- Stands between a lifting mast and a robot arm's turning base joint.
- Datum: joint axis and the underside.
- Below: a flat steel seat 270 mm square, with four M16 on a 158 mm square and two 8 mm dowels at (50, ±84).
- Above: a joint ring Ø186 with a pilot Ø139.9, 4 mm high. It has 24 M6 screws on Ø172, entering about 13 mm, and a 5 mm dowel on the same circle, 7.5° from +x toward +y, midway between two screws.
- Side: an electrical and air connector sits on the −x side at height 44. It has a flange 84 x 34 mm, two M4 at ±34, and needs a 28 mm passage. Its 8 mm hose and cables then turn up the axis.
- Loads: 1.8 kN m tilting, 2,250 N m twisting at peak.
- Splashes and dust; 200 a year.

A hollow shape that goes from a square below to a ring above suits casting, and 200 a year suits sand moulds. I take ductile iron: it is more than twice as stiff as aluminium, and the arm's reach multiplies any tilt here.

The base is 192 mm square and 25 mm thick. Its M16 heads sink 16 mm and clear the round body by about 5 mm. Tilting over a corner is the worst case, and pulls one screw with 1.8 / (2 x 0.112) = 8 kN.

The body is 106 mm high, so hose and cables can turn upward inside a Ø156 room. One core forms that room. It narrows to Ø130 for the top 24 mm, giving the M6 threads solid metal.

One dowel has a round hole and the other a slot, so their spacing cannot bind. The connector's pad is cast 3 mm proud and milled flat.

The part in CadQuery (millimetres):

```python
"""Arm foot."""

import math
import cadquery as cq

PITCH = {4: 0.7, 6: 1}
CLEAR, SINK = {16: 17.5}, {16: 25}
LEAD_IN = 0.5
FOOT_H, FOOT_SQUARE, FOOT_T, FOOT_SCREWS, FOOT_BORE, FOOT_LIP, FOOT_DRAFT = 106, 192, 25, 158, 156, 24, 1.2
FOOT_DOWELS, FOOT_DOWEL, FOOT_DOWEL_DEEP, FOOT_SLOT = [(50, -84), (50, 84)], 8, 12, 11  # the second dowel stands in a slot
PLUG_Z, PLUG_W, PLUG_H, PLUG_SCREWS, PLUG_HOLE, PLUG_THREAD, FOOT_SINK = 44, 84, 34, 68, 28, 10, 16
PILOT_H = 4
DOWEL = 5
DOWEL_DEEP = 7
DOWEL_ROOM = DOWEL + 0.2  # a pilot centres, so the dowel beside it only clocks
TICK_D, TICK_DEEP, TICK_L = 2, 0.6, 12  # the index marks by which a joint is zeroed
SPIGOT_SLIP = 0.03
RING_D, PASSAGE_D, RING_PCD, RING_N, RING_M, PILOT_D = 186, 130, 172, 24, 6, 140
THREAD_DEPTH = 16.5


def tap(places, m, depth):
    """A blind thread, with its core hole three pitches deeper."""
    return places.cboreHole(round(m - PITCH[m] + 0.01, 1), m, depth, depth + 3 * PITCH[m])


def rounded(w, h, r):
    return cq.Sketch().rect(w, h).vertices().fillet(r)


def foot_body(low, face=0):
    """The outside of the foot's casting, with the pad of the connector."""
    lean = math.tan(math.radians(FOOT_DRAFT))
    base = (
        cq.Workplane("XY", origin=(0, 0, low))
        .placeSketch(rounded(FOOT_SQUARE, FOOT_SQUARE, 5))
        .extrude(FOOT_T - low, taper=FOOT_DRAFT)
    )
    neck = (
        cq.Workplane("XZ")
        .polyline([
            (0, FOOT_T),
            (RING_D / 2 + (FOOT_H - FOOT_T) * lean, FOOT_T),
            (RING_D / 2, FOOT_H),
            (0, FOOT_H),
        ])
        .close()
        .revolve(360, (0, 0, 0), (0, 1, 0))
    )
    pad = (
        cq.Workplane("XY", origin=(20 - FOOT_SQUARE / 2 - face, 0, low))
        .placeSketch(rounded(40, PLUG_W + 8, 4))
        .extrude(PLUG_Z + PLUG_H / 2 + 3 - low, taper=FOOT_DRAFT)
    )
    return base.union(neck).union(pad)


FOOT_PAD = 3  # the connector's pad is cast this much proud

# The casting, machined flat underneath and on the connector's pad
foot = foot_body(-3, FOOT_PAD).intersect(
    cq.Workplane("XY").box(FOOT_SQUARE, FOOT_SQUARE, FOOT_H, centered=(True, True, False))
)

# The room inside, with the recess for the pilot and its lead-in
room = (
    cq.Workplane("XZ")
    .polyline([
        (0, 0),
        (FOOT_BORE / 2, 0),
        (FOOT_BORE / 2, FOOT_H - FOOT_LIP - 14),
        (PASSAGE_D / 2, FOOT_H - FOOT_LIP),
        (PASSAGE_D / 2, FOOT_H - PILOT_H - 1),
        (PILOT_D / 2, FOOT_H - PILOT_H - 1),
        (PILOT_D / 2, FOOT_H - LEAD_IN),
        (PILOT_D / 2 + LEAD_IN, FOOT_H),
        (0, FOOT_H),
    ])
    .close()
    .revolve(360, (0, 0, 0), (0, 1, 0))
)
foot = foot.cut(room)

# The joint's screws, dowel and index marks
top = cq.Workplane("XY", origin=(0, 0, FOOT_H))
foot = tap(foot.copyWorkplane(top).polarArray(RING_PCD / 2, 0, 360, RING_N), RING_M, THREAD_DEPTH)
foot = (
    foot.copyWorkplane(top)
    .polarArray(RING_PCD / 2, 180 / RING_N, 360, 1)
    .hole(DOWEL_ROOM, DOWEL_DEEP)
)
foot = (
    foot.copyWorkplane(top)
    .polarArray(RING_D / 2 + TICK_D / 2 - TICK_DEEP, 0, 360, 4)
    .hole(TICK_D, TICK_L)
)

# The screws and dowels that hold the foot down
foot = (
    foot.copyWorkplane(cq.Workplane("XY", origin=(0, 0, FOOT_T)))
    .rarray(FOOT_SCREWS, FOOT_SCREWS, 2, 2)
    .cboreHole(CLEAR[16], SINK[16], FOOT_SINK, FOOT_T)
)
foot = foot.cut(
    cq.Workplane("XY").pushPoints(FOOT_DOWELS[:1]).circle(FOOT_DOWEL / 2).extrude(FOOT_DOWEL_DEEP)
)
foot = foot.cut(
    cq.Workplane("XY")
    .pushPoints(FOOT_DOWELS[1:])
    .slot2D(FOOT_SLOT, FOOT_DOWEL + SPIGOT_SLIP, 90)
    .extrude(FOOT_DOWEL_DEEP)
)

# The connector
plug_face = cq.Workplane(cq.Plane(origin=(-FOOT_SQUARE / 2, 0, PLUG_Z), xDir=(0, 1, 0), normal=(-1, 0, 0)))
foot = foot.copyWorkplane(plug_face).pushPoints([(0, 0)]).hole(PLUG_HOLE, 26)
foot = tap(
    foot.copyWorkplane(plug_face).pushPoints([(-PLUG_SCREWS / 2, 0), (PLUG_SCREWS / 2, 0)]),
    4,
    PLUG_THREAD,
)

result = foot
```
